A flat steel plate, 5 mm thick, carries a robot's hose guide from a rail. Where it leaves the rail it narrows to about 22 mm, and there it springs sideways when the hose tugs. I want that neck stiffened from outside, without changing the plate.

Take the first rail screw as zero, x toward the front and y up. Three M5 screws are available: (0, 0) and (15, 0) go through plate and rail, (4, −30) through the plate alone. The neck runs from a corner in the plate's upper edge at (−7, −18) to its lower edge near (7, −36). The guide's own screw heads begin about 45 mm to the rear of zero.

It is outdoors as far as spatter is concerned. 600 robots a year, one each.

A small flat plate under the heads of the three screws can lie right across the weak place. I make it a four-sided piece, 61 mm high at the rear and 43 mm long, with a tongue to the rear, laser cut from 3 mm S235 and powder coated. Its rear edge stands at x = −7 and its lower edge runs just below the neck, so the whole 22 mm width is covered.

Stiffness goes with thickness cubed. If the two plates slide on each other, 3 mm adds 27 to the 125 of the 5 mm plate, about a fifth. If the screws clamp them so firmly that they bend as one, 8 mm gives 512, four times as much. The truth lies between, but only if the gusset is held on both sides of the neck. The third screw sits in the neck itself, about 1 mm to the rail's side of its line, so with the M5 screws alone nothing would hold the gusset beyond, and it would add next to nothing when the hose pulls the plate away from it. That is why the tongue, 22 mm wide, runs on over the plate to the guide's nearest screw, an M4 at (−48, −57), with a 4.5 mm hole there and 8 mm more behind the hole's centre. I ask the guide's designer to make that screw 55 mm long instead of 50, and to have it put in after the gusset, which lies under its head. The three holes for the M5 screws are 5.5 mm.

The part in build123d (millimetres):

```python
"""Guide gusset. Stiffens the neck of the cheek, the plate that carries the hose guide, where it meets the rail.

x points to the front and y up, but the first rail screw is at (-50, 103), not at zero; z = 0 lies against the plate.
"""

from typing import NamedTuple
from build123d import *

PX = (1, 0, 0)
PY = (0, 1, 0)
PZ = (0, 0, 1)
DOWN = (Align.CENTER, Align.CENTER, Align.MAX)
LEAD_IN = 0.6
CLEAR = {3: 3.4, 4: 4.5, 5: 5.5, 6: 6.6, 8: 9, 10: 11, 16: 18}
RAIL_ENDS = (-57, 272)
CHEEK_SCREWS = [(-50, 103), (-35, 103), (-46, 73)]
GUIDE_SCREW = (-98, 46)  # the guide's nearest M4: it holds the gusset's tongue beyond the neck
GUSSET_T, GUSSET_OUTLINE = 3, [(RAIL_ENDS[0], 116, 3), (RAIL_ENDS[0], 80, 6), (-110, 52, 6), (-100, 32, 6), (RAIL_ENDS[0], 55, 0), (-14, 87, 3), (-29, 109, 6)]


def on(point, out, across=None):
    """The plane through a point whose z points along out."""
    return Plane(origin=point, x_dir=across or (PY if abs(out[0]) > 0.9 else PX), z_dir=out)


class Bore(NamedTuple):
    """A round seat or faced circle; cored: the hole that is there before; a fit is H7 and has a lead-in."""

    name: str
    at: tuple
    out: tuple
    d: float
    depth: float
    cored: float = 0
    fit: bool = False


class Flat(NamedTuple):
    """A milled face or pocket; at: the middle of its floor; stock: how much stands above it."""

    name: str
    at: tuple
    out: tuple
    length: float
    width: float
    stock: float
    corner: float = 25


class Groove(NamedTuple):
    """A slot with round ends, as wide as its cutter; at: the middle of its floor."""

    name: str
    at: tuple
    out: tuple
    along: tuple
    length: float
    width: float
    stock: float


class RingGroove(NamedTuple):
    """An O-ring's groove in a face, as wide as its cutter; d: its outside."""

    name: str
    at: tuple
    out: tuple
    d: float
    depth: float
    width: float


def turned(profile, plane=Plane.XY, mode=Mode.ADD):
    """Revolves a list of (radius, height) about the plane's z."""
    with BuildSketch(Plane(origin=plane.origin, x_dir=plane.x_dir, z_dir=-plane.y_dir)) as half:
        Polygon(*profile, align=None)
    revolve(half.sketch, Axis(plane.origin, plane.z_dir), mode=mode)


def slab(plane, length, width, corner, height, taper=0.0, mode=Mode.ADD):
    """A rounded rectangle raised from a plane."""
    with BuildSketch(plane) as outline:
        RectangleRounded(length, width, corner) if corner else Rectangle(length, width)
    extrude(outline.sketch, amount=height, taper=taper, mode=mode)


def sunk(points, out, d, depth):
    with Locations(*[on(p, out).location for p in points]):
        Cylinder(d / 2, depth, align=DOWN, mode=Mode.SUBTRACT)


def machine(cuts):
    """Takes faces, seats and holes out of the piece that is being built."""
    for cut in cuts:
        if isinstance(cut, Flat):
            slab(on(cut.at, cut.out), cut.length, cut.width, cut.corner, cut.stock, mode=Mode.SUBTRACT)
        elif isinstance(cut, Groove):
            with BuildSketch(on(cut.at, cut.out, cut.along)) as slot:
                SlotOverall(cut.length, cut.width)
            extrude(slot.sketch, amount=cut.stock, mode=Mode.SUBTRACT)
        elif isinstance(cut, RingGroove):
            r = cut.d / 2
            turned([(r - cut.width, 0), (r - cut.width, -cut.depth), (r, -cut.depth), (r, 0)], on(cut.at, cut.out), Mode.SUBTRACT)
        elif isinstance(cut, Bore):
            r = cut.d / 2
            mouth = [(r, -LEAD_IN), (r + LEAD_IN, 0)] if cut.fit else [(r, 0)]
            turned([*dict.fromkeys([(0, 0), (0, -cut.depth), (r, -cut.depth), *mouth])], on(cut.at, cut.out), Mode.SUBTRACT)
        else:
            if cut.sink:
                sunk(cut.at, cut.out, *cut.sink)
            sunk(cut.at, cut.out, cut.d, cut.depth)
            if cut.kind == "tap" and not cut.through:
                sunk(cut.at, cut.out, cut.core, cut.depth + 2.5 * cut.pitch)


def disc(d):
    with BuildSketch() as shape:
        Circle(d / 2)
    return shape.sketch


def outline(corners):
    """A single number stands for a circle of that diameter."""
    if not isinstance(corners, list):
        return disc(corners)
    with BuildSketch() as shape:
        Polygon(*[c[:2] for c in corners], align=None)
        for x, y, radius in corners:
            if radius:
                fillet(shape.vertices().sort_by_distance((x, y, 0))[0], radius)
    return shape.sketch


shape = outline(GUSSET_OUTLINE)
thickness = GUSSET_T
holes = [(*p, CLEAR[5]) for p in CHEEK_SCREWS] + [(*GUIDE_SCREW, CLEAR[4])]
windows = ()
cuts = ()

with BuildPart() as piece:
    with BuildSketch():
        add(shape)
        for x, y, d in holes:
            with Locations((x, y)):
                Circle(d / 2, mode=Mode.SUBTRACT)
        for window in windows:
            add(outline(window), mode=Mode.SUBTRACT)
    extrude(amount=thickness, dir=PZ)
    machine(cuts)

result = piece.part
```
